Two blower wheels and a belt sheave share one shaft, which turns at 855 rpm, passes 84 N m and runs in three bearings of 35 mm bore at 0 and ±950 mm. The wheels' 55 mm long hubs start at −495 and +485 mm, the sheave's bore runs from 1015 to 1084 mm, all are 35 mm with keyways for 10 x 8 x 50 mm keys, and the belts pull sideways with about 1200 N at 1062 mm. The shaft is pushed in from the sheave's end, through bearings and hubs that are already in place, and the wheel keys are fitted afterwards.

The hardest place is the last bearing, where the belts pull 112 mm outside it: 1200 × 112 = 134 N m, or 32 MPa in a 35 mm bar. C45 takes that with ease, even turning for years.

I saw bright bar to 2065 mm and grind it to 34.96 mm, so it slides through five bores before the sheave goes on. A 4 mm taper at each end, 0.45 mm deep on the radius, leads it in.

The three keyways are 10 mm wide, 5 mm deep and in line, so one setting of the mill cuts them all. The two for the wheels are 110 mm long, over twice the key: the key is laid in beside the hub and then slid under it. The sheave's is 50 mm, because its key goes in before the sheave. The shaft goes in bare and oiled: the bores leave it (35 − 34.96) / 2 = 0.02 mm a side, and a coat of lacquer would fill that. Once the keys and the sheave are on, and before the belts, the lengths still open are wiped clean and lacquered by brush against rust, clear of the bearings' seals.

CAD program (OpenSCAD, mm):

```openscad
// Fan shaft.

$fn = 96;

BLOWER_X = [-490, 490];
SHAFT_D = 35;
SHAFT_PLAY = 0.04;
SHAFT_FROM = -975;
SHAFT_TO = 1090;
SHAFT_LEAD = [0.45, 4];  // a ground taper leads each end into hubs and bearings
KEY = [10, 8, 50];
KEY_PROUD = 3;
HUB_L = 55;
SPIGOT_L = 5;
SHEAVE_X = 1015;
KEY_X = concat([for (x = BLOWER_X) x + HUB_L / 2 - SPIGOT_L], [SHEAVE_X + 30]);
KEYWAYS = concat(
    [for (i = [0, 1]) [KEY_X[i] + 30, KEY[2] + 60]],
    [[KEY_X[2], KEY[2]]]
);  // middle and length

function shaft_outline() =
    let (r = (SHAFT_D - SHAFT_PLAY) / 2, less = SHAFT_LEAD[0], long = SHAFT_LEAD[1])
    [[r - less, SHAFT_FROM], [r, SHAFT_FROM + long], [r, SHAFT_TO - long], [r - less, SHAFT_TO]];

module shaft() {
    rotate_extrude()
        polygon(concat([[0, SHAFT_FROM]], shaft_outline(), [[0, SHAFT_TO]]));
}

module keyway(length) {
    hull()
        for (side = [-1, 1])
            translate([0, 0, side * (length - KEY[0]) / 2])
                rotate([0, 90, 0])
                    cylinder(d = KEY[0], h = KEY[1]);
}

difference() {
    shaft();

    for (k = KEYWAYS)  // the wheels' keys drop in beside their hubs
        translate([SHAFT_D / 2 + KEY_PROUD - KEY[1], 0, k[0]])
            keyway(k[1]);
}
```
